Two control modules on a spraying drone share this base; one floats on soft mounts, the other is bolted under a beam. It carries a circuit board and, with a moulded cap, keeps water out.

Datum: the centre of its underside.
- Board: 120 × 42 × 1.6 mm, fixed at x ±55, y ±16 by M3 × 16 screws that come down through the cap and end 6 mm deep in the base.
- At least 4 mm of free room under the board.
- Cap and gasket: 128 × 50 mm outside. The gasket strip is 2.5 mm wide and 2 mm thick, and is squeezed to the board's thickness.
- Feet: M4 screws at x ±72, y ±10.
- Hose-down, pesticide, rotor vibration.
- 40,000 a year.

The gasket's squeeze should not depend on how hard the screws are tightened. So the four posts that carry the board end level with the rim, 7 mm up. The cap clamps the board on the posts, and the gasket closes to the board's 1.6 mm and no further.

With a solid strip that holds only near the screws, which stand 110 mm apart. Solid EPDM, 2 mm thick, needs about 1.4 N per mm of length to close by 0.4 mm. Beside its 101 mm plug window the PC-ABS cap has only a narrow edge, an angle of 4 × 8.4 mm, 2 mm thick (I = 133 mm⁴, E = 2,300 MPa). Even with its ends held fast, that edge would bow by 1.4 × 101⁴ / (384 × 2,300 × 133) = 1.2 mm. So a solid strip is hardly squeezed halfway along, and can leak there. I therefore ask the gasket's designer for soft closed-cell EPDM sponge, 2.5 mm thick instead of 2: it closes to 1.6 mm under about a tenth of the load, 0.14 N per mm. The edge then bows by about 0.12 mm with its ends held fast, and by five times that, 0.6 mm, if they could tilt freely. So at least 0.3 mm of the 0.9 mm squeeze is left halfway along. The posts stay level with the rim, since the board still sets the gap.

The floor is 2 mm thick, which leaves 5 mm under the board. The rim is about 2 mm wide at the top, under the gasket's strip. A 3 mm flange, 158 mm long, carries the feet outside the sealed room, so their holes cannot leak.

I die-cast it in A380: one shot gives thin walls, posts and flange, it takes M3 threads directly, and it spreads the board's heat. Walls and posts have 2 to 4 degrees of draft.

The M3 holes run right through the floor inside the gasket. Thread lock has to close that path, and it needs a leak test. The screws also pass through the cap inside the gasket, and thread lock in the base does nothing under their heads. Under dry heads, hose water can creep down those holes to the board, so each head is bedded in neutral-cure silicone before the leak test, and afresh whenever the cap has been off.

The model, in OpenSCAD, shows only the case:

```openscad
// Module case.

$fn = 96;

DRAFT = 1.2;
SIDES = [1, -1];
CASE_SIZE = [128, 50];
CASE_H = 7;
CASE_EAR = 72;
CASE_FEET = [for (s = SIDES, y = [-10, 10]) [s * CASE_EAR, y]];
MODULE_SCREWS = [for (x = [-55, 55], y = [-16, 16]) [x, y]];
SCREW_D = 3;
eps = 0.01;

// A rounded block that narrows along z; extra lengthens it below its base.
module block(size, radius, height, draft, extra = 0) {
    hull()
        for (x = SIDES, y = SIDES)
            translate([x * (size[0] / 2 - radius), y * (size[1] / 2 - radius), -extra])
                cylinder(
                    h = height + extra,
                    r1 = radius + extra * tan(draft),
                    r2 = radius - height * tan(draft)
                );
}

// A round boss or cored hole that narrows along z.
module boss(d, height, draft = DRAFT) {
    cylinder(h = height, r1 = d / 2, r2 = d / 2 - height * tan(draft));
}

difference() {
    union() {
        difference() {
            union() {
                block(CASE_SIZE, 6, CASE_H, 2);
                block([2 * CASE_EAR + 14, 34], 6, 3, 2);
            }
            translate([0, 0, CASE_H])
                mirror([0, 0, 1])
                    block([CASE_SIZE[0] - 4.5, CASE_SIZE[1] - 4.5], 4, CASE_H - 2, 4, eps);
        }
        for (p = MODULE_SCREWS)
            translate([p[0], p[1], 1])
                boss(7.4, CASE_H - 1, 3);
    }
    for (p = CASE_FEET)
        translate([p[0], p[1], 4])
            mirror([0, 0, 1])
                boss(4.9, 5, 3);
    // sealed by thread lock here, and by silicone under the heads on the cap
    for (p = MODULE_SCREWS)
        translate([p[0], p[1], -1])
            boss(SCREW_D, CASE_H + 2, 0);
}
```
